Insulates one end of one stator tooth and shapes the coil on it. Heights are from the stack's end face, radii from the shaft's axis.

- Tooth: 7 mm wide, from 28.2 to 37 mm radius; twelve teeth, 30 degrees apart.
- Slots are lined with 0.25 mm film that must be overlapped into the slot.
- Coil: 78 turns of 0.425 mm enamelled wire, laid by a needle 1.3 mm across that runs in the slot between neighbouring coils.
- At one end of the stack, each tooth has two winding pins at 37.1 mm radius, 4 degrees either side of the tooth's middle. Their knurled shanks are 1.1 mm over the crests and 3.5 mm long.
- The pins carry a circuit board whose underside is 7.8 mm up; 1.3 mm of that is wire and collar.
- 400 V between phases, about 130 °C, potted afterwards.
- Both ends of all teeth: 480,000 a year.

With 480,000 a year, one moulding should serve both ends of the stack, so every half has the pin holes and only one end uses them. PBT with 30 % glass, grade V0, insulates and keeps thin walls stiff under the wire's pull.

The half straddles the tooth with 0.35 mm a side for film and play. Its legs reach 5 mm into the slot over the liner. Walls are 0.8 mm, to leave the slot to copper. Over the tooth's end the saddle is 1.5 mm thick with edges rounded to 1.5 mm, so the wire doesn't bend sharply.

The inner cheek is cut back to leave a 1.5 mm lane between neighbours for the needle. On the outer cheek, two posts 2.5 mm across have 1 mm holes, into which the knurls bite. The top is at 6.5 mm, which leaves the pins their 1.3 mm under the board. The walls have 0.6 degrees of draft, but for 0.46 on the legs' faces toward the coil, and only the short pin holes are straight, so the tool opens along the shaft's axis without slides.

The part in FreeCAD (millimetres):

```python
"""Bobbin half. It straddles a tooth from the stack's end at z = 0; the tooth points along x. Two posts on the outer cheek take the terminal pins."""

import math
import FreeCAD as App
import Part
from FreeCAD import Vector

STATOR_D = 84
BORE_D = 52
TEETH = 12
TOOTH_W = 7
TOOTH_ROOT = 28.2
SLOT_FLOOR = 37
LINER_T = 0.25
BOBBIN_T, BOBBIN_LEG, BOBBIN_HEAD, BOBBIN_TOP, BOBBIN_DRAFT = 0.8, 5, 1.5, 6.5, 0.6
NEEDLE_LANE, LANE_DRAFT = 1.5, 1                                       # the winding needle, 1.3 across, runs between neighbouring coils and inner cheeks
BOBBIN_PLAY = LINER_T + 0.1
BOBBIN_LEAN = BOBBIN_LEG * math.tan(math.radians(BOBBIN_DRAFT))
POST_D = 2.5
POST_L = 4.5
TERMINAL_R = 37.1
TERMINAL_ANGLE = 4
TERMINAL_D = 1
TERMINAL_SINK = 3.5


def polar(r, angle):
    return r * math.cos(math.radians(angle)), r * math.sin(math.radians(angle))


def tan(angle):
    return math.tan(math.radians(angle))


def polygon(*points):
    """A closed wire through (x, y, z) corners."""
    return Part.makePolygon([Vector(*p) for p in points + points[:1]])


HALF_SLOT = 180 / TEETH
TERMINALS = [polar(TERMINAL_R, way * TERMINAL_ANGLE) for way in (-1, 1)]


def sector(inner, outer, gap, z):
    """One tooth's share of the slots between two distances from the shaft, less a gap on each side."""
    edge = lambda x: x * tan(HALF_SLOT) - gap
    return polygon((inner, -edge(inner), z), (outer, -edge(outer), z), (outer, edge(outer), z), (inner, edge(inner), z))


def bobbin_lean(z):
    return -z * tan(BOBBIN_DRAFT)


def winding_room():
    """What the coil fills between the bobbin's cheeks."""
    inner, outer, core = TOOTH_ROOT + BOBBIN_PLAY + BOBBIN_T, SLOT_FLOOR - BOBBIN_PLAY - BOBBIN_T, TOOTH_W / 2 + BOBBIN_PLAY + BOBBIN_T
    room = Part.Face(polygon((inner + BOBBIN_LEAN, -12, -BOBBIN_LEG), (outer - BOBBIN_LEAN, -12, -BOBBIN_LEG),
                             (outer - bobbin_lean(BOBBIN_TOP), -12, BOBBIN_TOP),
                             (inner + bobbin_lean(BOBBIN_TOP), -12, BOBBIN_TOP))).extrude(Vector(0, 24, 0))
    body = Part.Face(polygon((-STATOR_D, -core - BOBBIN_LEAN, -BOBBIN_LEG), (-STATOR_D, core + BOBBIN_LEAN, -BOBBIN_LEG),
                             (-STATOR_D, core, BOBBIN_HEAD), (-STATOR_D, -core, BOBBIN_HEAD))).extrude(Vector(2 * STATOR_D, 0, 0))
    head_edges = [e for e in body.Edges if e.Length > STATOR_D and abs(e.CenterOfMass.z - BOBBIN_HEAD) < 0.001]
    return room.cut(body.makeFillet(BOBBIN_HEAD, head_edges))


def needle_lanes():
    """The needle's way past the inner cheek, in the slot on each side of a tooth."""
    top = NEEDLE_LANE / 2
    foot = top + (BOBBIN_LEG + BOBBIN_TOP) * tan(LANE_DRAFT)
    x = BORE_D / 2
    lane = Part.Face(polygon((x, -foot, -BOBBIN_LEG), (x, foot, -BOBBIN_LEG), (x, top, BOBBIN_TOP),
                             (x, -top, BOBBIN_TOP))).extrude(Vector((SLOT_FLOOR - BORE_D / 2) / 2, 0, 0))
    return [lane.rotated(Vector(0, 0, 0), Vector(0, 0, 1), way * HALF_SLOT) for way in (-1, 1)]


def terminal_holes():
    return [Part.makeCylinder(TERMINAL_D / 2, TERMINAL_SINK, Vector(x, y, BOBBIN_TOP - TERMINAL_SINK)) for x, y in TERMINALS]


tooth = TOOTH_W / 2 + BOBBIN_PLAY
part = Part.makeLoft([sector(TOOTH_ROOT + BOBBIN_PLAY + bobbin_lean(z), SLOT_FLOOR - BOBBIN_PLAY - bobbin_lean(z), gap, z)
                      for z, gap in ((-BOBBIN_LEG, 0.5), (BOBBIN_TOP, 0.35))], True, True)
posts = [Part.makeCone(POST_D / 2 - POST_L * tan(1), POST_D / 2, POST_L, Vector(x, y, BOBBIN_TOP - POST_L)) for x, y in TERMINALS]
part = part.multiFuse(posts).removeSplitter()
for tool in [winding_room()] + needle_lanes() + terminal_holes():
    part = part.cut(tool)
part = part.cut(Part.Face(polygon((-STATOR_D, -tooth - BOBBIN_LEAN, -BOBBIN_LEG), (-STATOR_D, tooth + BOBBIN_LEAN, -BOBBIN_LEG),
                                  (-STATOR_D, tooth, 0), (-STATOR_D, -tooth, 0))).extrude(Vector(2 * STATOR_D, 0, 0)))

result = part.removeSplitter()
Part.show(result)
```
